Design the housing that carries a drive wheel's outboard bearing on a 260 kg self-driving scanner. Lengths run outward from the face of the bracket that it bolts to.

- The bracket has a 40 mm pilot bore, shared with the gearbox on its far side, and four M6 threads on a 76 mm circle.
- A sealed double-row bearing, 25 × 52 × 20.6, starts at 48 mm. It must stay put when the wheel is pulled off.
- Inside turns an axle 30 mm in diameter as far as the bearing.
- The wheel's rim begins at 75 mm. Its middle is at 100 mm, where the floor presses with up to 900 N.
- Gearbox shaft and bearing must share one axis.
- The wheel well is splashed by wet floors.

Two per machine, 60 a year.

Concentricity comes first, so this is a turned part, with the bearing end turned and bored first and the pilot and flange next. For the second clamping, soft jaws bored in place grip the body, which was turned together with the seat. A spigot of 39.96 mm, 4 mm long, centres it in the bracket's bore, the same bore that centres the gearbox.

The body is 64 mm across and 73 mm long, 2 mm short of the wheel's rim. The 52 mm seat ends in a shoulder at 48 mm, relieved to 45 mm so that only the outer ring touches. A circlip in a 55 mm groove keeps the bearing in. The wall there is still 4.5 mm. Between groove and end face stand only 2.25 mm, half of what DIN 472 asks for the clip's full load. That is enough here: even if a puller drew with 5 kN, the shear would be 5000 N / (π × 55 mm × 2.25 mm) = 13 MPa. The 33 mm bore clears the axle by 1.5 mm all round.

At the flange, 10 mm out, the load bends the tube with 900 N × 90 mm = 81 N m, and the stress is under 4 MPa, so aluminium is ample. The flange is 92 mm across and 10 mm thick. On the 76 mm circle the screw heads clear the body by 1 mm.

The part in OpenSCAD (millimetres):

```openscad
// Wheel hub.

$fn = 96;
eps = 0.01;

GEAR_PILOT = 40;
HUB_PCD = 76;
HUB_L = 73;
HUB_SEAT = 48;
HUB_BEARING = [25, 52, 20.6];  // bearing 3205
CLEAR_M6 = 6.6;

HUB_FLANGE_D = 92;
HUB_FLANGE_T = 10;
HUB_D = 64;
HUB_SPIGOT = 4;
HUB_BORE = 33;
HUB_PILOT_D = GEAR_PILOT - 0.04;
HUB_RELIEF = [45, 3];
CLIP_GROOVE = [55, 2.15];  // DIN 472, 52 x 2
CHAMFER = 0.5;

module hub_profile() {
    groove_z = HUB_SEAT + HUB_BEARING[2];

    polygon([
        // spigot, flange and barrel
        [HUB_BORE / 2, -HUB_SPIGOT],
        [HUB_PILOT_D / 2 - CHAMFER, -HUB_SPIGOT],
        [HUB_PILOT_D / 2, -HUB_SPIGOT + CHAMFER],
        [HUB_PILOT_D / 2, 0],
        [HUB_FLANGE_D / 2, 0],
        [HUB_FLANGE_D / 2, HUB_FLANGE_T],
        [HUB_D / 2, HUB_FLANGE_T],
        [HUB_D / 2, HUB_L - CHAMFER],
        [HUB_D / 2 - CHAMFER, HUB_L],
        // lead-in, clip groove, bearing seat and relief
        [HUB_BEARING[1] / 2 + CHAMFER, HUB_L],
        [HUB_BEARING[1] / 2, HUB_L - CHAMFER],
        [HUB_BEARING[1] / 2, groove_z + CLIP_GROOVE[1]],
        [CLIP_GROOVE[0] / 2, groove_z + CLIP_GROOVE[1]],
        [CLIP_GROOVE[0] / 2, groove_z],
        [HUB_BEARING[1] / 2, groove_z],
        [HUB_BEARING[1] / 2, HUB_SEAT],
        [HUB_RELIEF[0] / 2, HUB_SEAT],
        [HUB_RELIEF[0] / 2, HUB_SEAT - HUB_RELIEF[1]],
        [HUB_BORE / 2, HUB_SEAT - HUB_RELIEF[1]]
    ]);
}

module hub() {
    difference() {
        rotate_extrude() hub_profile();

        for (k = [0:3])
            rotate([0, 0, 45 + k * 90])
                translate([HUB_PCD / 2, 0, -eps])
                    cylinder(d = CLEAR_M6, h = HUB_FLANGE_T + 2 * eps);
    }
}

hub();
```
